We need the piece that joins a motor's stub shaft to a brake's friction disc. The shaft is 8 mm in diameter with two flats 6 mm across, and ends 6.5 to 8 mm above the motor face, our datum for heights.

The disc has a hexagon hole, 16.3 mm across flats with 1 mm corner radii, at full size from 1.5 to 6.9 mm. It has to slide freely along your part while carrying up to 3.6 N m. Above the shaft's end sits a release nut, whose lowest face is at 7.3 mm and doesn't turn with the shaft. A recess in that face, 9 mm wide and 1.4 mm deep, clears the end of a longer shaft. Your part must stay put on the shaft. The fitter pushes the brake over it without seeing it. Yearly need: 30,000.

A hexagon outside and a flatted bore inside are one outline along one axis, which suits pressing and sintering in steel. Only the cross hole is made afterwards.

The hexagon is 16 mm across flats, 0.3 mm less than the disc's hole. The hub is 6 mm long. Set 0.5 mm off the motor face, it ends 0.8 mm below the nut and level with the end of the shortest shaft, so the flats bear along its whole length.

The flats carry the torque. With pressure rising towards their edges, 3.6 N m gives 3 × 1,800/(2.65² × 6), about 130 MPa: high, but the short shaft sets it.

An M3 set screw, 4 mm long, bears on one flat and ends 1 mm below the hexagon, so the disc slides past it. Both ends have a 45° lead-in 0.7 mm long. A 0.2 mm flat at its foot spares the punches a feather edge.

CAD program (FreeCAD, mm):

```python
"""Hub. z = 0 is its end towards the motor, 0.5 mm above the motor face."""

import math

import FreeCAD as App
import Part
from FreeCAD import Vector

HEX_AF = 16
HEX_R = 1
HUB_LEAD_IN = 0.7
HUB_LAND = 0.2
HUB_L = 6
SHAFT_D, SHAFT_FLATS = 8, 6  # the motor's stub shaft, 6.5 to 8 long, with two flats that carry the torque
SET_D = 3


def is_level(edge):
    return abs(edge.Vertexes[0].Z - edge.Vertexes[-1].Z) < 1e-6


def hexagon(across, length, z=0, corner=HEX_R):
    r = across / 2 / math.cos(math.pi / 6)
    points = [Vector(r * math.cos(i * math.pi / 3), r * math.sin(i * math.pi / 3), z) for i in range(6)]
    prism = Part.Face(Part.makePolygon(points + points[:1])).extrude(Vector(0, 0, length))
    return prism.makeFillet(corner, [e for e in prism.Edges if not is_level(e)])


def hub_bore():
    flats = Part.makeBox(HEX_AF, SHAFT_FLATS, HUB_L, Vector(-HEX_AF / 2, -SHAFT_FLATS / 2, 0))
    return Part.makeCylinder(SHAFT_D / 2, HUB_L).common(flats)


def hub_blank():
    outline = hexagon(HEX_AF, HUB_L - 2 * HUB_LEAD_IN, HUB_LEAD_IN)
    land = hexagon(HEX_AF - 2 * HUB_LAND, HUB_L)
    land = land.makeChamfer(HUB_LEAD_IN, [e for e in land.Edges if is_level(e)])
    return outline.fuse(land).removeSplitter()


blank, bore = hub_blank(), hub_bore()
set_hole = Part.makeCylinder(SET_D / 2, HEX_AF / 2, Vector(0, HEX_AF / 2, HUB_L / 2), Vector(0, -1, 0))
hub = blank.cut(bore).cut(set_hole).removeSplitter()

result = hub
Part.show(result)
```
